A thin ABS end cover, about 1 kg with its lamps and sensors, has to be held to a rover's bulkhead. Design the upright stiffener that joins them; there are two in each cover, 100 a year in all.

Datum: the bulkhead's outer face, at deck height. In the stiffener's plane:

- Bulkhead: M4 screws arrive at 57, 227 and 292 mm up.
- Cover, end wall: inner face 141 mm out.
- Cover, top: inner face 298 mm up at 65 mm out, falling to 275 at the end wall, which it meets in a 42 mm radius.
- Cover, underside: inner face rises from 16 mm up at the bulkhead to 100 at the end wall.
- A groove across the end wall bulges inward to 120 mm out. It climbs toward the cover's side: over 10 mm of width, from 149 to 152 mm up.

Fitters must reach plugs and nuts on its far side. Rain can get in. The stiffener must not show outside.

I make this a flat former that follows the cover's inside, routed from 10 mm ABS sheet. ABS bonds well to an ABS cover and expands with it, and the bond leaves nothing to see outside.

The outline touches the end wall and the top. It stays a little above the sloping underside, and a notch reaching in to 117 mm clears the groove's bulge by 3.5 mm on the face toward the cover's side and by 2.3 mm on the other, where the groove lies lower.

The thickness comes from the screws. Their M4 heat-set inserts go into the edge that meets the bulkhead, in 5.6 mm holes 9 mm deep, which leaves 2.2 mm of plastic on either side. The holes are drilled in a jig so that they meet the bulkhead's.

A large window takes out the middle for a hand. It leaves a 16 mm strip along the bulkhead, deeper than the insert holes. All its corners are rounded at 8 mm or more, which suits the router and the hand.

The model, in CadQuery:

```python
"""Cheek. A former that is bonded into an end cover and screwed to the bulkhead, with a hand hole.
The outline's x runs outward from the rover's middle and its y up from the ground: the datum, the bulkhead's outer face at deck height, lies at (243, 383)."""

from math import cos, radians, tan
import cadquery as cq

PLATE = 3
SIDE_CORNERS = [(252, 425), (392, 508), (392, 653), (259, 732)]
COVER_X = 387
COVER_TOP = (308, 684)
COVER_FALL = 17
COVER_R = 45
COVER_T = 2.9
BUMPER_Z, BUMPER_Y, BUMPER_RISE = 465, 165, 22
BULKHEAD_X = 240
INSERT_D = 5.6
CHEEK_INSERT_L = 8
CHEEK_Y, CHEEK_T, CHEEK_SCREWS = 204, 10, (440, 610, 675)


def slab(points, thickness):
    """Extrudes a polygon upward; a third number rounds that corner."""
    body = cq.Workplane("XY").polyline([p[:2] for p in points]).close().extrude(thickness)
    for x, y, r in (p for p in points if len(p) > 2):
        corner = cq.selectors.NearestToPointSelector((x, y, thickness / 2))
        body = body.edges("|Z").edges(corner).fillet(r)
    return body


def chin_z(x, y):
    """The underside of an end cover, on the facet at each side."""
    (x0, z0), (x1, z1) = SIDE_CORNERS[:2]
    return BUMPER_Z + (y - BUMPER_Y) * tan(radians(BUMPER_RISE)) - (COVER_X - x) * (z1 - z0) / (x1 - x0)


def cover_ceiling(x):
    return COVER_TOP[1] - (x - COVER_TOP[0]) * tan(radians(COVER_FALL)) - COVER_T / cos(radians(COVER_FALL))


CHEEK_FOOT, CHEEK_BACK = BULKHEAD_X + PLATE, COVER_X - COVER_T
CHEEK_OUTLINE = [(CHEEK_FOOT, chin_z(CHEEK_FOOT, CHEEK_Y) + 5), (CHEEK_BACK, chin_z(CHEEK_BACK, CHEEK_Y) + 5, 8), (CHEEK_BACK, 508, 8), (COVER_X - 29, 534, 8),
                 (CHEEK_BACK, 584, 8), (CHEEK_BACK, cover_ceiling(CHEEK_BACK), COVER_R), (CHEEK_FOOT, cover_ceiling(CHEEK_FOOT))]
CHEEK_WINDOW = [(CHEEK_FOOT + 16, 428, 8), (COVER_X - 42, 482, 10), (COVER_X - 42, 560, 30), (COVER_X - 20, 594, 30), (COVER_X - 20, 646, 20), (CHEEK_FOOT + 16, 680, 8)]
CHEEK_HOLES = [(z, CHEEK_T / 2) for z in CHEEK_SCREWS]

inserts = (
    cq.Workplane("YZ", origin=(CHEEK_FOOT, 0, 0))
    .pushPoints(CHEEK_HOLES)
    .circle(INSERT_D / 2)
    .extrude(CHEEK_INSERT_L + 1)
)

result = slab(CHEEK_OUTLINE, CHEEK_T).cut(slab(CHEEK_WINDOW, CHEEK_T)).cut(inserts)
```
